The roof of a quadcopter's body carries a 0.9 kg battery, which presses with 44 N in a 5 g pull-out, under straps 20 mm wide. With y forward from the frame's centre, it rests on 5 mm standoffs with M3 threads at (±16, ±30.6), (±16.5, 66.5) and (±14.8, −90.6) mm, and locates two upright 2 mm camera plates, 23 mm apart inside, by tabs 7.8 and 5.8 mm long at y = 58.7 and 42.8. The camera's lens reaches y = 68.8 and needs protection, the battery's lead must pass down near y = 30, and antenna sockets need the space behind y = −94.5; 1,000 roofs are needed a year.

The battery decides the thickness. Between the middle standoffs the plate spans 61.2 mm, and its slots leave 22.8 mm of width. At 2 mm thick, with all 44 N at midspan, the stress is 673/15.2 = 44 MPa. I rout it from phenolic laminate for fit trials; carbon sheet is needed for flight.

The edges step in to 34.6 mm between the middle standoffs. That recess is 45 mm long, so two 20 mm straps fit side by side and the shoulders keep them from creeping.

At the nose, two ears run to y = 71.2, 2.4 mm ahead of the lens. A window 9.6 mm wide passes the battery lead. The tab slots are 0.2 mm larger than the tabs and have drilled corner reliefs. The tail stops at y = −94.5, clear of the sockets.

The model, in CadQuery:

```python
"""Top plate."""

import math

import cadquery as cq

TOP_T = 2
M3_CLEAR = 3.2
NOSE_POST, MID_POST, TAIL_POST = (16.5, 66.5), (16, 30.6), (14.8, -90.6)
WINDOW_R = 0.8
NOSE = [(10.5, 65.3, 2), (13, 71.2, 2), (17.5, 71.2, 2.5), (19.8, 68.3, 3), (19.8, 56.6, 1.5), (17.5, 54.3, 1.5)]
TAIL_Y = -94.5
TOP_SIDE = [(17.5, 39.8, 1.5), (19.5, 38, 1.5), (19.5, 25.6, 1.5), (17.3, 23.2, 1.5), (17.3, -23.2, 1.5), (19.5, -25.6, 1.5),
            (19.5, -36.6, 1.5), (17, -39.2, 1.5), (17, -74, 20), (18.5, -80.5, 10), (18.5, -92.8, 2), (17, TAIL_Y, 1),
            (10, TAIL_Y, 0.8), (5, -83.5, 1.5)]
GEM_WINDOW = [(0, 46.3, WINDOW_R), (7.8, 54.4, WINDOW_R), (5, 58.2, WINDOW_R)]
LEAD_WINDOW = [(4.8, 22, WINDOW_R), (4.8, 40.5, WINDOW_R)]
TOP_SLOTS = [[(4, 3.5), (9.7, 5.5), (9.7, 17.3), (4, 14.8)],
             [(3.8, -13), (9.7, -10.8), (9.7, -1.8), (3.8, -4)],
             [(3.7, -52.7), (8, -52.7), (8, -37.3), (3.7, -33.3)],
             [(3.7, -71.3), (7.2, -68), (7.2, -57), (3.7, -57)]]
CAMERA_BAY, CAMERA_PLATE_T = 23, 2
TABS = [(58.7, 7.8), (42.8, 5.8)]  # middle y, length
TAB_PLAY = 0.2
RELIEF_D = 1


def both_sides(*places):
    return [(side * x, y) for x, y in places for side in (1, -1)]


def four_ways(place):
    """Front right, front left, rear left, rear right."""
    x, y = place
    return [(x, y), (-x, y), (-x, -y), (x, -y)]


def mirrored(half):
    """A right half and its mirror image."""
    return half + [(-x, y, *r) for x, y, *r in reversed(half) if x]


def outline(corners):
    """A polygon with rounded corners; those without a radius take WINDOW_R."""
    path = cq.Workplane("XY")
    for i, (x, y, *r) in enumerate(corners):
        radius = r[0] if r else WINDOW_R
        corner = cq.Vector(x, y)
        back = (cq.Vector(*corners[i - 1][:2]) - corner).normalized()
        ahead = (cq.Vector(*corners[(i + 1) % len(corners)][:2]) - corner).normalized()
        half_angle = back.getAngle(ahead) / 2
        setback = radius / math.tan(half_angle)
        start, end = corner + back * setback, corner + ahead * setback
        middle = corner + (back + ahead).normalized() * (radius / math.sin(half_angle) - radius)
        path = path.lineTo(start.x, start.y) if i else path.moveTo(start.x, start.y)
        path = path.threePointArc((middle.x, middle.y), (end.x, end.y))
    return path.close()


def pair(corners):
    return [corners, [(-x, y, *r) for x, y, *r in corners]]


POSTS_MID = four_ways(MID_POST)
POSTS_END = both_sides(NOSE_POST, TAIL_POST)
POSTS = POSTS_MID + POSTS_END
CAGE_X = (CAMERA_BAY + CAMERA_PLATE_T) / 2
TAB_SLOTS = [(side * CAGE_X, y, CAMERA_PLATE_T + TAB_PLAY, length + TAB_PLAY) for y, length in TABS for side in (1, -1)]


def tab_slot(x, y, w, h):
    """Slot for a camera plate's tab, with relieved corners."""
    u, v, r = w / 2, h / 2, RELIEF_D / 2
    return (
        cq.Workplane("XY")
        .center(x, y)
        .moveTo(-u, -v)
        .lineTo(u, -v)
        .threePointArc((u + r, r - v), (u, RELIEF_D - v))
        .lineTo(u, v - RELIEF_D)
        .threePointArc((u + r, v - r), (u, v))
        .lineTo(-u, v)
        .threePointArc((-u - r, v - r), (-u, v - RELIEF_D))
        .lineTo(-u, RELIEF_D - v)
        .threePointArc((-u - r, r - v), (-u, -v))
        .close()
    )


plate = outline(mirrored(NOSE + TOP_SIDE)).extrude(TOP_T)
for window in [mirrored(GEM_WINDOW), mirrored(LEAD_WINDOW), *(w for slot in TOP_SLOTS for w in pair(slot))]:
    plate = plate.cut(outline(window).extrude(TOP_T))
for slot in TAB_SLOTS:
    plate = plate.cut(tab_slot(*slot).extrude(TOP_T))
plate = plate.cut(cq.Workplane("XY").pushPoints(POSTS).circle(M3_CLEAR / 2).extrude(TOP_T))

result = plate
```
